- Makes two LEDs inside a toy race quadcopter's car-shaped body show as a glowing bar on the roof.
- The roof is a 0.3 mm film shell. Its ridge falls from z = 26.5 at x = 15.3 to z = 21.7 at x = 32.5 (mm, floor z = 0, tail toward +x).
- A round-ended slot, 17.4 x 2.4 mm seen from above, is cut through the film along the ridge, with upright sides.
- The strip goes in from inside the shell, straight up, and must not be pushed out through the slot or leave sharp edges outside.
- The toy knocks into walls and lands on its roof now and then. Indoor use.
- 50,000 a year, one in each toy.

The strip has to spread light and survive a landing on the roof, so it is moulded in tinted, diffusing polycarbonate.

The lens is 17.2 x 2.2 mm, which leaves 0.1 mm all round in the slot. Its sides are upright although the roof slopes, because it is pushed straight up. It stands 0.7 mm proud, and its top edge is rounded by the same 0.7 mm, so nothing sharp is left outside.

A flange reaches 0.9 mm beyond the lens on every side. It can't pass the slot, and it gives the adhesive a ring to hold on a film too thin for clips or screws. The flange's upper face follows the underside of the roof, so the glue line stays even. Its lower face is a plain slope parallel to the ridge, 1.6 mm below it.

CAD program (build123d, mm):

```python
"""Light strip. A lens on a flange that follows the underside of the roof."""

import functools
import math
from build123d import *

FRONT, REAR, LEFT, RIGHT = -1, 1, -1, 1
LEAN = 20
WHEELBASE = 84
FEET_MID_X = 6.5
FOOT_R = 3.4
CANOPY_SEAT = {FRONT: (-8, 23.1), REAR: (0, 18.8)}  # aft of the rotors, and height
CANOPY_WALL = 0.3
CANOPY_FOOT, FLANK_DRAFT, CREASE = 10.4, 3, 0.3
CANOPY_ROWS = [
    (-55, 19, 2.1, 0.3, 3.7, 15.8),
    (-51, 20.5, 2.2, 0.3, 3.6, 16.6),
    (-47, 21.9, 2.4, 0.3, 3.8, 17.8),
    (-42, 23.5, 2.8, 0.3, 3.7, 19.4),
    (-37, 25, 3.8, 0.4, 4.7, 19.4),
    (-29, 27.2, 7, 1.2, 8.6, 18.4),
    (-22, 28.6, 7.9, 1.7, 11.9, 16.9),
    (-15.5, 29.5, 8.1, 1.9, 13.7, 17.4),
    (-6, 30, 7.9, 2, 12.8, 18.9),
    (2, 29.9, 7.8, 2, 11.8, 18.9),
    (15, 27.2, 6.7, 1.5, 9.8, 17.9),
    (24, 24.6, 5.5, 1.1, 8.1, 16.9),
    (33, 21.8, 4.1, 0.6, 5.8, 16.4),
    (38, 20.4, 3, 0.4, 4.3, 16.8),
    (43, 19.6, 2.6, 0.3, 3.7, 17),
]
NOSE_DEPTH, TAIL_DEPTH = 3, 4
COCKPIT_X, COCKPIT_STEP = (-20, -8, 2.2), 0.6  # where it starts to rise, stands fully proud, and ends
COCKPIT_EDGE, COCKPIT_EDGE_Z, COCKPIT_RAKE = [(0, 0), (-4.2, 8), (-22, 15)], 32, 38
SKIRT = ([(-32, 0, 0), (-32, 6, 0), (-27.3, 10.8, -1), (-11.6, 22.9, 1.3), (14.7, 23.1, -0.7), (24.8, 16, -1.2), (34, 5.6, 0), (34, 0, 0)], CANOPY_FOOT, 6, (0, 0, 15.6), 0, 0, 1.5)
LOWER_POD = ([(-14.8, 0, 0), (-14.6, 16.6, 0), (-11, 21.4, 0.8), (10.8, 21.6, 0), (12.6, 17, 0), (12.6, 0, 0)], 13.9, 18, (0, 20, 17.6), 0, 8, 1.2)
UPPER_POD = ([(-16.8, 0, 0), (-16.6, 14, 0), (-14.2, 17.8, 0), (-4.6, 17.4, 0), (-1.6, 19.8, 0.3), (12.8, 18.8, 0), (29, 8.2, 0), (29, 0, 0)], 13.4, 16, (-5, 13, 20.8), 4, 10, 1.2)
WING = ([(-55.6, 0, 0), (-57.2, 12, -1.1), (-46.5, 4.4, 0), (-46.5, 0, 0)], CANOPY_FOOT, 3, (0, 0, 15.6), 0, 0, 0.5)
RIM_Z = 12.6
SEAT_D = 3.9
SEAT_FLARE = 24
LABEL_X = (-37, -7.2)
LABEL_W = 4.9
LABEL_R = 1.4
STRIP_X = (15.3, 32.5)
STRIP_W = 2.2
STRIP_PROUD = 0.7
STRIP_FLANGE, STRIP_FOOT = 0.9, 1.6
SIN, COS, TAN = (f(math.radians(LEAN)) for f in (math.sin, math.cos, math.tan))
THRUST = Vector(-SIN, 0, COS)


def axle(end, aft=0, y=0, height=0):
    """The plane square to the thrust axis at a point given from between the front or the rear feet."""
    foot = Vector(FEET_MID_X + end * WHEELBASE / 2, y, FOOT_R * SIN)
    return Plane(foot + Vector(COS, 0, SIN) * aft + THRUST * height, x_dir=(COS, 0, SIN), z_dir=THRUST)


def seat_plane(end):
    aft, height = CANOPY_SEAT[end]
    return axle(end, aft, 0, height)


def turned(profile):
    """A solid of revolution about z from points (r, z)."""
    with BuildPart() as part:
        with BuildSketch(Plane.XZ):
            with BuildLine():
                Polyline(*profile, close=True)
            make_face()
        revolve(axis=Axis.Z)
    return part.part


def canopy_row(x):
    """The row at any x, on curves that pass through CANOPY_ROWS and don't overshoot them."""
    rows = CANOPY_ROWS
    rates = [[(v - u) / (b[0] - a[0]) for u, v in zip(a, b)] for a, b in zip(rows, rows[1:])]
    slopes = [rates[0], *([2 * p * q / (p + q) if p * q > 0 else 0 for p, q in zip(a, b)] for a, b in zip(rates, rates[1:])), rates[-1]]
    k = min(max(sum(row[0] <= x for row in rows) - 1, 0), len(rows) - 2)
    step = rows[k + 1][0] - rows[k][0]
    t = (x - rows[k][0]) / step
    return [(1 + 2 * t) * (1 - t) ** 2 * a + t * (1 - t) ** 2 * step * p + t * t * (3 - 2 * t) * b + t * t * (t - 1) * step * q
            for a, b, p, q in zip(rows[k], rows[k + 1], slopes[k], slopes[k + 1])]


def half_section(x, inset):
    """Crown, shoulder, waistline and foot of the fuselage as (y, z), moved in square to its skin."""
    def corners(x):
        _, crown, shoulder, drop, waist, level = canopy_row(x)
        return [Vector(0, crown), Vector(shoulder, crown - drop), Vector(waist, level), Vector(waist + (level - CANOPY_FOOT) * math.tan(math.radians(FLANK_DRAFT)), CANOPY_FOOT)]

    here, ahead = corners(x), corners(x + 0.1)
    facets = []
    for a, b, c, d in zip(here, here[1:], ahead, ahead[1:]):
        normal = Vector(a.Y - b.Y, b.X - a.X).normalized()
        facets.append((normal, normal.dot(a) - inset * math.hypot(1, normal.dot(c + d - a - b) / 0.2)))
    lines = [(Vector(1, 0), 0), *facets, (Vector(0, 1), CANOPY_FOOT - (inset > 0))]
    return [((p * m.Y - q * n.Y) / (n.X * m.Y - n.Y * m.X), (q * n.X - p * m.X) / (n.X * m.Y - n.Y * m.X)) for (n, p), (m, q) in zip(lines, lines[1:])]


def fuselage_section(x, half):
    """The closed section through those corners: a crowned roof, flat flanks and blended creases."""
    def towards(a, b, share):
        return a + (b - a) * share

    with BuildLine() as outline:
        rim = []
        for side in (RIGHT, LEFT):
            crown, shoulder, waist, foot = (Vector(x, side * y, z) for y, z in half)
            roof_end, flank_top = towards(shoulder, crown, CREASE / 2), towards(shoulder, waist, CREASE / 2)
            flank_end, wall_top = towards(waist, shoulder, CREASE / 2), towards(waist, foot, CREASE / 2)
            Bezier(roof_end, shoulder, flank_top)
            Line(flank_top, flank_end)
            Bezier(flank_end, waist, wall_top)
            Line(wall_top, foot)
            rim.append((roof_end, foot))
        Bezier(rim[0][0], crown, rim[1][0])
        Line(rim[0][1], rim[1][1])
    return Face(Wire(outline.edges()))


def round_end(x, half, depth):
    """Sections that close the fuselage over a depth beyond x."""
    level = half[2][1] - 1.5
    for angle in (18, 36, 52, 66, 76):
        across, along = math.cos(math.radians(angle)), math.sin(math.radians(angle)) / math.sin(math.radians(76))
        yield fuselage_section(x + depth * along, [(y * across, z if z < level else level + (z - level) * across**0.5) for y, z in half])


def cockpit_rise(x):
    """How far the cockpit stands proud of the engine cover."""
    t = min(max((x - COCKPIT_X[0]) / (COCKPIT_X[1] - COCKPIT_X[0]), 0), 1)
    return COCKPIT_STEP * t * t * (3 - 2 * t)


def fuselage(start, stop, inset):
    """The fuselage between two stations; inset(x) moves its skin in."""
    first, last = CANOPY_ROWS[0][0], CANOPY_ROWS[-1][0]
    count = round((stop - start) / 2.5)
    stations = [start + (stop - start) * k / count for k in range(count + 1)]
    sections = [fuselage_section(x, half_section(x, inset(x))) for x in stations]
    if start == first:
        sections = [*round_end(first, half_section(first, inset(first)), inset(first) - NOSE_DEPTH)][::-1] + sections
    if stop == last:
        sections += round_end(last, half_section(last, inset(last)), TAIL_DEPTH - inset(last))
    return Solid.make_loft([face.outer_wire() for face in sections])


def tier(shape, inset):
    """A step of the side pods, the skirt or the nose wing, across both sides."""
    outline, foot, angle, roof_point, fall_aft, fall_out, edge_r = shape
    roof = Plane(roof_point, z_dir=(math.tan(math.radians(fall_aft)), math.tan(math.radians(fall_out)), 1)).offset(-inset)
    outline = [(x, y or -3, bulge) for x, y, bulge in outline]
    with BuildPart() as part:
        with BuildSketch(Plane.XY.offset(foot - inset)):
            with BuildLine():
                for (x0, y0, bulge), (x1, y1, _) in zip(outline, outline[1:] + outline[:1]):
                    if bulge:
                        SagittaArc((x0, y0), (x1, y1), bulge)
                    else:
                        Line((x0, y0), (x1, y1))
            make_face()
            if inset:
                offset(amount=inset * (math.sin(math.radians(angle)) - 1) / math.cos(math.radians(angle)), kind=Kind.INTERSECTION)
        extrude(amount=roof_point[2] - foot + 4 * bool(fall_out) + 0.2, dir=(0, 0, 1))
        split(bisect_by=roof, keep=Keep.BOTTOM)
        draft([face for face in part.faces() if abs(face.normal_at().Z) < 0.1 and face.center().Y > 0], Plane.XY.offset(foot - inset), angle)
        if edge_r > inset:
            top = part.faces().sort_by(lambda face: face.normal_at().Z)[-1]
            upright = [edge for edge in part.edges() if edge not in top.edges() and edge.center().Z > foot + 0.2 and edge.center().Y > 0]
            fillet(upright, edge_r + 0.35 - inset)
            top = part.faces().sort_by(lambda face: face.normal_at().Z)[-1]
            fillet([edge for edge in top.edges() if edge.center().Y > 0], edge_r - inset)
        split(bisect_by=Plane.XZ, keep=Keep.BOTTOM)
        mirror(about=Plane.XZ)
    return part.part


def crown(x):
    """A point (x, z) of the canopy's centre line."""
    (_, top), (_, shoulder) = half_section(x, -cockpit_rise(x) * (x < COCKPIT_X[2]))[:2]
    return x, top - (top - shoulder) * (1 - CREASE / 2) / 2


def label_arc(lift):
    """Three points of the label's bed in the side view, lifted square to it."""
    ends = [crown(x) for x in (LABEL_X[0], sum(LABEL_X) / 2, LABEL_X[1])]
    arc = Edge.make_three_point_arc(*((x, z + 0.1) for x, z in ends))
    return [arc @ t + (arc @ t - arc.arc_center).normalized() * lift for t in (0, 0.5, 1)]


def label_slab(low, high):
    """The label's outline between two heights over its bed."""
    with BuildPart() as part:
        under, top = label_arc(low), label_arc(high)
        with BuildSketch(Plane.XZ):
            with BuildLine():
                ThreePointArc(*under)
                ThreePointArc(*top)
                Line(under[0], top[0])
                Line(under[2], top[2])
            make_face()
        extrude(amount=LABEL_W / 2, both=True)
        fillet([edge for edge in part.edges() if abs(edge.length - high + low) < 0.001], LABEL_R)
    return part.part


def strip_plane(lift):
    """A plane along the engine cover's ridge, under the light strip."""
    (x0, z0), (x1, z1) = (crown(x) for x in STRIP_X)
    return Plane(((x0 + x1) / 2, 0, (z0 + z1) / 2 + lift), x_dir=(x1 - x0, 0, z1 - z0), z_dir=(z0 - z1, 0, x1 - x0))


def strip_slab(grow, low, high):
    """The light strip's outline, grown all round, between two heights over the ridge; its walls are upright."""
    with BuildPart() as part:
        with BuildSketch(Plane.XY.offset(RIM_Z)):
            with Locations((sum(STRIP_X) / 2, 0)):
                SlotOverall(STRIP_X[1] - STRIP_X[0] + 2 * grow, STRIP_W + 2 * grow)
        extrude(amount=STRIP_X[1])
        split(bisect_by=strip_plane(low), keep=Keep.TOP)
        split(bisect_by=strip_plane(high), keep=Keep.BOTTOM)
    return part.part


def screw_dish(end, wall=0):
    """The dished seat of a canopy screw."""
    r, depth, flare = SEAT_D / 2 + wall * 0.7, 3, math.tan(math.radians(SEAT_FLARE))
    return seat_plane(end).location * turned([(0, -wall), (r, -wall), (r + (depth + wall) * flare, depth), (0, depth)])


@functools.cache
def canopy_form(inset):
    """The canopy as a solid: its outside, or, moved in by the film, the forming tool."""
    first, last = CANOPY_ROWS[0][0], CANOPY_ROWS[-1][0]
    beyond, half, rake = COCKPIT_X[2] + 10, COCKPIT_EDGE[-1][1], math.radians(COCKPIT_RAKE)
    with BuildPart() as part:
        # nose and cockpit, which ends in a raked, arrow-shaped step; then the engine cover
        add(fuselage(first, COCKPIT_X[2] + 2, lambda x: inset - cockpit_rise(x)))
        with BuildSketch(Plane.XY.offset(COCKPIT_EDGE_Z - inset / math.sin(rake))):
            Polygon(*((x, -y) for x, y in COCKPIT_EDGE), (beyond, -half), (beyond, half), *COCKPIT_EDGE[:0:-1], align=None)
        extrude(amount=COCKPIT_EDGE_Z / math.cos(rake), dir=(math.sin(rake), 0, -math.cos(rake)), mode=Mode.SUBTRACT)
        add(fuselage(COCKPIT_X[1], last, lambda x: inset))
        for shape in (SKIRT, LOWER_POD, UPPER_POD, WING):
            add(tier(shape, inset))
        add(label_slab(-1 - inset, -inset))
        add([screw_dish(end, inset) for end in CANOPY_SEAT], mode=Mode.SUBTRACT)
    return part.part


with BuildPart() as lens:
    add(strip_slab(0, -STRIP_FOOT, STRIP_PROUD))
    fillet(lens.faces().sort_by(lambda face: face.normal_at().Z)[-1].edges(), STRIP_PROUD)
with BuildPart() as part:
    add(strip_slab(STRIP_FLANGE, -STRIP_FOOT, STRIP_PROUD))
    add(canopy_form(CANOPY_WALL), mode=Mode.INTERSECT)
    add(lens.part)

result = part.part
```
